This part carries the flux of a split current transformer round three sides of its window. A separate steel bar, 11.4 wide, closes the fourth side.

Datum: centreline x = 0, mid-plane z = 0, pole faces y = 30.5.

- The bar rests on both pole faces with 5 N each. Each joint may leave 0.01 mm of air at most.
- Two bobbins slide over the legs at x = ±31.5, from y = -18.4 to 30. Their bores are 10.6 (x) by 10.3 (z) in the middle and 11.0 by 10.7 at the ends.
- Housing stops lie at y = -28.6, and at x = ±36.9 beside the legs.

The core must drive 2.4 V at 50 Hz in 2,000 turns, with a permeability of about 10,000. It works dry, at up to 60 °C. We need 30,000 a year.

Low magnetising current matters more here than saturation. A section of 10 x 10 mm fits the bores with at least 0.3 mm to spare and works at 2.4 / (4.44 x 50 x 2,000 x 0.0001) = 0.054 T, far below what steel can carry.

Grain-oriented steel reaches the permeability only along its grain. So a ring is wound from strip 10 mm wide, and the grain follows the flux round both corners. Stacked U-shaped stampings would have the flux cross the grain in the yoke or in the legs. The ring is annealed, impregnated and cut into two cores.

The inner corners have a radius of 0.8 mm. At the bobbin's end, 0.1 mm above the yoke, that corner reaches 0.4 mm out from the leg, and the bore leaves 0.5 mm. Ten millimetres of strip wound over it give an outer radius of 10.8 mm. Both pole faces are ground in one plane, with stock left for it, to keep the joints within 0.01 mm.

The part in FreeCAD (millimetres):

```python
"""U core."""

import FreeCAD as App
import Part
from FreeCAD import Vector

STRIP = 10
LEG = 10
LEG_X = 31.5
YOKE_Y = -18.5
POLE_Y = 30.5
CORE_R = 0.8


def upright_edges(shape, y):
    """The edges along z at the given y."""
    return [e for e in shape.Edges
            if abs(e.CenterOfMass.z) < 1e-6 and abs(e.CenterOfMass.y - y) < 1e-6 and abs(e.BoundBox.ZLength - STRIP) < 1e-3]


stock = 0

inner, outer = LEG_X - LEG / 2, LEG_X + LEG / 2
corners = [(outer, YOKE_Y - LEG), (outer, POLE_Y + stock), (inner, POLE_Y + stock), (inner, YOKE_Y)]
corners += [(-x, y) for x, y in reversed(corners)]
points = [Vector(x, y, -STRIP / 2) for x, y in corners]
part = Part.Face(Part.makePolygon(points + points[:1])).extrude(Vector(0, 0, STRIP))
part = part.makeFillet(CORE_R + LEG, upright_edges(part, YOKE_Y - LEG))
part = part.makeFillet(CORE_R, upright_edges(part, YOKE_Y))

result = part
Part.show(result)
```
